- Carries a drone's flight controller in the middle of an open hatch, and comes off to reach the circuit board below.
- Datum: hatch centre. Four posts with M3 threads end at x ±29, y ±50.2 mm, all at one height.
- The controller is 72 mm along x and 52 mm along y, weighs 85 g and sits on a foam pad of 68 x 48 mm.
- The hatch is a hexagon with flats at x ±78 mm and corners on the y axis. Leads must pass up on both x sides.
- The sensors dislike resonance: rotor blades pass at up to 93 Hz in hover.
- Damp air under a canopy; 250 a year.

A flat plate is enough, so this is laser-cut 6061-T6, anodised. It measures 72 x 112 mm: as wide as the controller, and just long enough to leave 5.8 mm beyond the post centres. That leaves 42 mm open to the hatch's flat on each x side for plugs and leads.

Vibration sets the thickness. Taken as a beam 100 mm long between stiff posts, 2 mm sheet has a stiffness of 48 x 69,000 x 48/100³ = 159 N/mm. With the controller on it that gives roughly 195 Hz, about twice the blade frequency. At 1 mm it would fall to about 73 Hz, which the rotors pass through on the way to hover.

Four 3.4 mm holes clear the M3 screws, and the corners are rounded to 6 mm.

The model, in CadQuery:

```python
"""Controller deck."""

import math
import cadquery as cq

CLEAR = {3: 3.4, 4: 4.5, 5: 5.5, 6: 6.6}
PLATE_T = 2
CONTROLLER_DECK = (72, 112)
BOARD_SCREW_R = 58


def polar(r, degrees):
    return (r * math.cos(math.radians(degrees)), r * math.sin(math.radians(degrees)))


BOARD_SCREWS = [polar(BOARD_SCREW_R, angle) for angle in (60, 120, 240, 300)]

deck = (
    cq.Workplane("XY")
    .rect(*CONTROLLER_DECK)
    .extrude(PLATE_T)
    .edges("|Z")
    .fillet(6)
    .cut(
        cq.Workplane("XY")
        .pushPoints(BOARD_SCREWS)
        .circle(CLEAR[3] / 2)
        .extrude(PLATE_T)
    )
)

result = deck
```
